Each rear wheel of a ride-on floor scrubber needs a fixed axle; we build 1,600 a year. Measure from the outer face of the frame's axle plate. The plate is 10 mm thick S235 with a 25.3 mm hole, and the axle becomes a permanent part of it. The wheel runs on two 6205 bearings (25 mm bore, 15 mm wide). The inner one starts 25 mm out from the plate, a 32 mm spacer follows, and the outer one ends at 87 mm. The wheel's middle is at 56 mm. Both inner rings must be clamped, and the wheel must come off with one spanner. Static load is at most 1.7 kN per wheel. Allow three times that for door sills. The floor is wet.

The axle becomes part of a welded frame, so I want a steel that welds well and still has strength: S355, turned from bar. A 25 mm spigot, 10 mm long, fills the plate's hole. Next to it a 32 mm collar, 25 mm long, butts against the plate, gives the weld a corner and forms the shoulder for the first bearing.

The 25 mm journal ends at 86.5 mm, half a millimetre short of the outer bearing. A washer under one M10 screw therefore presses on the ring and not on the axle. The thread is 24 mm deep in the end.

The journal is turned to 25 g6, which is 7 to 20 µm under size. In the bearings' bores that is between 3 µm tight and 20 µm loose, so the rings slide on and off with a push. At a general tolerance of ±0.2 mm they might not go on at all. On a dry, bare journal, rust from the wet floor would seize them, and one spanner would no longer free the wheel. The collar is therefore painted with the frame, while journal, shoulder and thread are masked. Journal and shoulder are coated with water-resistant grease each time before the wheel goes on. The thread is kept free of grease, because the screw is set each time with medium-strength thread locker, which one spanner still undoes.

At 5.1 kN and 56 mm the moment at the plate is 286 N·m. If the spigot carried it alone, that would be 186 MPa against a yield of 345 MPa, which is what S355 has in bar of over 16 mm. At the bearing shoulder it is 103 MPa.

The part in CadQuery (millimetres):

```python
"""Stub axle, along z. z = 0 is the inner face of the axle plate; the outer face, from which the brief measures, is at z = 10."""

import cadquery as cq

END_TAP = 24
AXLE_PLATE_T = 10
LEAD = 0.5  # lead-in chamfers

# spigot, collar and journal; the journal is 25 g6, masked from the paint and greased
spigot = cq.Workplane("XY").circle(25 / 2).extrude(AXLE_PLATE_T).faces("<Z").edges().chamfer(LEAD)
collar = (
    cq.Workplane("XY", origin=(0, 0, AXLE_PLATE_T))
    .circle(32 / 2)
    .extrude(35 - AXLE_PLATE_T)
    .edges("%CIRCLE")
    .chamfer(LEAD)
)
journal = (
    cq.Workplane("XY", origin=(0, 0, 35))
    .circle(25 / 2)
    .extrude(96.5 - 35)
    .faces(">Z")
    .edges()
    .chamfer(LEAD)
)

axle = spigot.union(collar).union(journal)
axle = axle.faces(">Z").workplane(origin=(0, 0, 0)).hole(10, END_TAP)

result = axle
```
